Valuables lie on the floor of a steel box in a truck console and must not slide about or knock on metal. Design the layer between them and the floor plate.
- Datum: centre of the floor plate, which measures 145.9 x 165 mm. The box's walls leave 156 x 168 mm.
- Two M6 bolt heads on 12 mm washers stand at x ±59, y 0, up to 3 mm off position. The owner must reach them with the layer in place.
- Four rivet tails, 4.8 mm across and 3.3 mm high, stand at x ±59, y ±60. Nothing lying in the box may touch them.
- It must lift out by hand.
- From -30 to 70 °C.
- 4,000 a year.

Rubber grips and deadens knocks, and a layer laid in loose can be lifted out. It is made of two sheets. The rivet tails set the thickness of the lower one: they stand 3.3 mm, so 4 mm keeps the sheet above clear of them by 0.7 mm.

The lower sheet alone is not enough. An M6 hexagon head is 4 mm high and lies on a 1.6 mm washer, so the bolts stand 5.6 mm, and valuables would knock on them 1.6 mm above the rubber. The holes over the rivets would be open too, and a narrow thing such as a pen's tip could touch a tail. So a second 4 mm sheet is glued on top, with the same outline but no holes, since a ring or a coin would drop through a 20 mm hole onto the bolt. Over each bolt, two slits 24 mm apart run 30 mm in from the nearest edge and leave a flap, which stays unglued and which the owner folds back to reach the bolt. The layer is 8 mm thick and the tails are covered. The flaps rest on the bolt heads and stand 1.6 mm higher, so valuables meet rubber there too.

The outline matches the floor plate, 145.9 x 165 mm, which leaves 1.5 mm to the panels on each side. The corners have a 5 mm radius.

Six round holes are all the lower sheet needs. Four of 8 mm clear the rivet tails by 1.6 mm all round. Two of 20 mm clear the bolts' washers even when a bolt sits 3 mm off, since 6 + 3 is less than 10 mm. With only an outline and round holes, it is cut from sheet in one stroke. The top sheet, with its four slits, takes one more.

The part in FreeCAD (millimetres):

```python
"""Mat."""

from math import radians, tan

import FreeCAD as App
import Part
from FreeCAD import Vector

T = 2
HEIGHT = 180
WALL_Y, WALL_H, WALL_R = 84, HEIGHT - T, 4
LEFT_X, LEFT_LEAN, RIGHT_X, RIGHT_LEAN = -86.5, 5, 103, 4.5  # the walls' outer faces at their top edge, and their lean in degrees
LEFT_FOOT, RIGHT_FOOT = LEFT_X + WALL_H * tan(radians(LEFT_LEAN)), RIGHT_X - WALL_H * tan(radians(RIGHT_LEAN))
BOLT_IN = 21
BOLTS = [(LEFT_FOOT + BOLT_IN, 0), (RIGHT_FOOT - BOLT_IN, 0)]
FLOOR_RIVETS = [(x, y) for x, _ in BOLTS for y in (-60, 60)]
FLOOR_X, FLOOR_SIZE = (LEFT_FOOT + RIGHT_FOOT) / 2, (RIGHT_FOOT - LEFT_FOOT - 2 * (T + WALL_R + 1), 2 * WALL_Y - 3)
SHEET_T, MAT_CORNER, MAT_HOLES = 4, 5, [(8, FLOOR_RIVETS), (20, BOLTS)]  # two sheets, each thicker than the rivets stand; only the lower has holes
FLAP_L, FLAP_W, FLAP_GAP = 30, 24, 0.2  # a flap over each bolt; its knife slits and its unglued underside are drawn 0.2 open

result = Part.makeBox(*FLOOR_SIZE, 2 * SHEET_T, Vector(-FLOOR_SIZE[0] / 2, -FLOOR_SIZE[1] / 2, 0))
corners = [e for e in result.Edges if abs(e.tangentAt(e.FirstParameter).z) > 0.9]
result = result.makeFillet(MAT_CORNER, corners)
for d, places in MAT_HOLES:
    for x, y in places:
        result = result.cut(Part.makeCylinder(d / 2, SHEET_T, Vector(x - FLOOR_X, y, 0)))

# The flaps, drawn flat, run in from the two edges nearest the bolts
ends = (-FLOOR_SIZE[0] / 2, FLOOR_SIZE[0] / 2)
for x in ends:
    for y in (-FLAP_W / 2, FLAP_W / 2):
        slit = Part.makeBox(2 * FLAP_L, FLAP_GAP, SHEET_T, Vector(x - FLAP_L, y - FLAP_GAP / 2, SHEET_T))
        result = result.cut(slit)
    unglued = Part.makeBox(2 * FLAP_L, FLAP_W, FLAP_GAP, Vector(x - FLAP_L, -FLAP_W / 2, SHEET_T))
    result = result.cut(unglued)
result = result.removeSplitter()

Part.show(result)
```
